Two wrist axes of the robot start with the same 2:1 spur stage. Design the small gear for the motor's shaft.

All distances are from the motor's flange.
- **Shaft:** 9 mm diameter, 28 mm long, with a 3 mm key from 9 to 19 mm.
- **Mating wheel:** 36 teeth, module 1, 20° pressure angle, face from 22 to 30 mm, 27 mm between centres.
- **Housing:** a 21 mm hole up to 13.5 mm, opening after that to 26 mm. A cover closes it at 32 mm. The motor's nose and shaft seal take the first 3 mm.

The motor gives 1.6 N m continuously and about 3.5 N m at peak, in both directions, at up to 6,000 rpm. The gear runs in oil and must not creep along the shaft. It is fitted to the motor before the motor goes in. 3,000 a year.

Centre distance and ratio leave one answer for the teeth: 18 of module 1, 20 mm over the tips. They are 9 mm wide against the wheel's 8, so a small error along the shaft loses no contact.

At the peak of 3.5 N m the tooth force is 3.5 / 0.009 = 389 N, which is light. Wear at 6,000 rpm matters more, so the gear is 16MnCr5, hobbed and case-hardened, with the bore ground afterwards to run true.

The key takes the torque. Its slot reaches 5.9 mm from the centre, and 6.09 mm at its corners, which leaves 1.66 mm of steel under the tooth roots.

Behind the teeth a 15 mm hub runs back to 8 mm from the flange. It gives room for an M3 set screw at 16 mm, opposite the key, which stops the gear creeping. The hub's wall there is 3 mm, so a 3 mm screw ends flush and the whole gear passes the housing's hole.

The part in CadQuery (millimetres):

```python
"""Motor pinion. z = 0 lies at the housing's cover: the motor's flange is at z = -32, and its shaft points to +z."""

import math
import cadquery as cq

LEAD = 0.5
SHAFT_D = 9
HUB_D = 15
MODULE, COUNT = 1, 18
CASE_T = 32
BEARING_SUNK = 5.5
WHEEL_L = 15.5
TEETH_W = 8
BACKLASH = 0.04


def tip_d(module, count):
    return module * (count + 2)


def half_gap(r, module, pitch, thinned=BACKLASH):
    """Half the angle between two involute flanks at the radius r; pitch is the pitch radius."""
    pressure = [math.acos(min(pitch * math.cos(math.radians(20)) / at, 1)) for at in (r, pitch)]
    here, at_pitch = (math.tan(angle) - angle for angle in pressure)
    return (math.pi * module + 2 * thinned) / (4 * pitch) + here - at_pitch


def hob(blank, module, count, start, end):
    """Cuts involute teeth, 20 degrees, into the blank; one tooth lies on +x."""
    pitch = module * count / 2
    base, root, tip = pitch * math.cos(math.radians(20)), pitch - 1.25 * module, pitch + 1.1 * module

    def on_flank(r):
        angle = half_gap(r, module, pitch)
        return r * math.cos(angle), r * math.sin(angle)

    foot = on_flank(root)
    flank = [on_flank(r) for r in (base, (base + tip) / 2, tip)]
    other = [(x, -y) for x, y in flank]
    gap = (
        cq.Workplane("XY", origin=(0, 0, start))
        .moveTo(*flank[0])
        .threePointArc(flank[1], flank[2])
        .lineTo(tip + module, 0)
        .lineTo(*other[2])
        .threePointArc(other[1], other[0])
        .lineTo(foot[0], -foot[1])
        .lineTo(*foot)
        .close()
        .extrude(end - start)
    )
    for k in range(count):
        blank = blank.cut(gap.rotate((0, 0, 0), (0, 0, 1), 360 * (k + 0.5) / count))
    return blank


WHEEL_START, SET_SCREW_AT = BEARING_SUNK - WHEEL_L, 16
SET_SCREW_D = 3
KEYWAY_W, KEYWAY_REACH = 3, 5.9  # DIN 6885, on +x
START = -24
TEETH_START, TEETH_END = WHEEL_START - 0.5, WHEEL_START + TEETH_W + 0.5

bore_r, hub_r, tip_r = SHAFT_D / 2, HUB_D / 2, tip_d(MODULE, COUNT) / 2

gear = (
    cq.Workplane("XZ")
    .polyline([
        (bore_r + LEAD, START),
        (hub_r - LEAD, START),
        (hub_r, START + LEAD),
        (hub_r, TEETH_START),
        (tip_r - LEAD, TEETH_START),
        (tip_r, TEETH_START + LEAD),
        (tip_r, TEETH_END - LEAD),
        (tip_r - LEAD, TEETH_END),
        (bore_r + LEAD, TEETH_END),
        (bore_r, TEETH_END - LEAD),
        (bore_r, START + LEAD),
    ])
    .close()
    .revolve(360, (0, 0), (0, 1))
)

keyway = (
    cq.Workplane("XY", origin=(KEYWAY_REACH / 2, 0, START))
    .rect(KEYWAY_REACH, KEYWAY_W)
    .extrude(TEETH_END - START)
)
set_screw_hole = (
    cq.Workplane("YZ", origin=(-hub_r, 0, SET_SCREW_AT - CASE_T))
    .circle(SET_SCREW_D / 2)
    .extrude(hub_r - 2)
)
gear = gear.cut(keyway).cut(set_screw_hole)

result = hob(gear, MODULE, COUNT, TEETH_START, TEETH_END)
```
